Two cable conduits reach a robot's forearm at the elbow, and this part holds their clips clear of it. It stands on a machined pad, 110 x 26 mm, with two M8 threads 80 apart; the middle between them is the datum, and x runs up along their line, with the forearm level. One clip sits on the rear side at x = -32, 80 mm out from the pad, the other on the front side at x = -14, 106 out. Each clip has a foot of 85 x 32, its length along x, and two M6 screws 71 apart that enter 9 mm. A whipping conduit pulls with up to 200 N. One per robot, 300 a year.

Both clips want flat faces back to back, so a single upright slab does the job. It is 20 thick: that fits the 26 mm pad, and the M6 threads, 12 deep with their drill points, don't break through.

It stands 124 out, just past the outer clip's foot, which ends at 122. Along x it runs from -82 to 58 and so backs both feet fully.

The screws to the forearm pass lengthwise through the slab, in two 9 mm holes, with heads sunk 9 mm into the outer edge. So there is no flange to weld or bend. These holes run past both clips, so only the clips' offsets along x keep their threads clear of them, by 2 mm at the closest.

200 N at 106 mm is 21 Nm, under 3 MPa at the foot, so 6061 is plenty. It is sawn from flat bar, counterbored, drilled, tapped and anodised.

The model, in CadQuery:

```python
"""Elbow bracket."""

import cadquery as cq

THREAD_PITCH = {3: 0.5, 4: 0.7, 5: 0.8, 6: 1, 8: 1.25, 10: 1.5, 12: 1.75, 16: 2, 20: 2.5}
TAP_DRILL = {3: 2.5, 4: 3.3, 5: 4.2, 6: 5, 8: 6.8, 10: 8.5, 12: 10.2, 16: 14, 20: 17.5}
CLEAR = {3: 3.4, 4: 4.5, 5: 5.5, 6: 6.6, 8: 9, 10: 11, 12: 13.5, 16: 17.5, 20: 22}
SIDES = (-1, 1)


def pair(distance):
    return [(i * distance / 2, 0) for i in SIDES]


ARM_HOLDER_BORE = 43
HOLDER_HOLES = pair(ARM_HOLDER_BORE + 28)
HOLDER_THREAD, THREAD_DEPTH = 6, 12
BRACKET_HOLES = pair(80)
ELBOW_BRACKET, BRACKET_SHIFT, BRACKET_GRIP = (140, 20, 124), -12, 115
ELBOW_HOLDERS = [
    cq.Plane((-32, ELBOW_BRACKET[1] / 2, 80), (1, 0, 0), (0, 1, 0)),
    cq.Plane((-14, -ELBOW_BRACKET[1] / 2, 106), (1, 0, 0), (0, -1, 0)),
]  # for the arm's and the tool's conduit

bracket = (
    cq.Workplane("XY")
    .box(*ELBOW_BRACKET, centered=(True, True, False))
    .translate((BRACKET_SHIFT, 0, 0))
)

# screw holes and their seats
bracket = (
    bracket.copyWorkplane(cq.Workplane("XY", origin=(0, 0, ELBOW_BRACKET[2])))
    .pushPoints(BRACKET_HOLES)
    .cboreHole(CLEAR[8], 15, ELBOW_BRACKET[2] - BRACKET_GRIP)
)

# holder screws
for on in ELBOW_HOLDERS:
    bracket = (
        bracket.copyWorkplane(cq.Workplane(on))
        .pushPoints(HOLDER_HOLES)
        .cboreHole(
            TAP_DRILL[HOLDER_THREAD],
            HOLDER_THREAD,
            THREAD_DEPTH,
            depth=THREAD_DEPTH + 2 * THREAD_PITCH[HOLDER_THREAD],
        )
    )

result = bracket
```
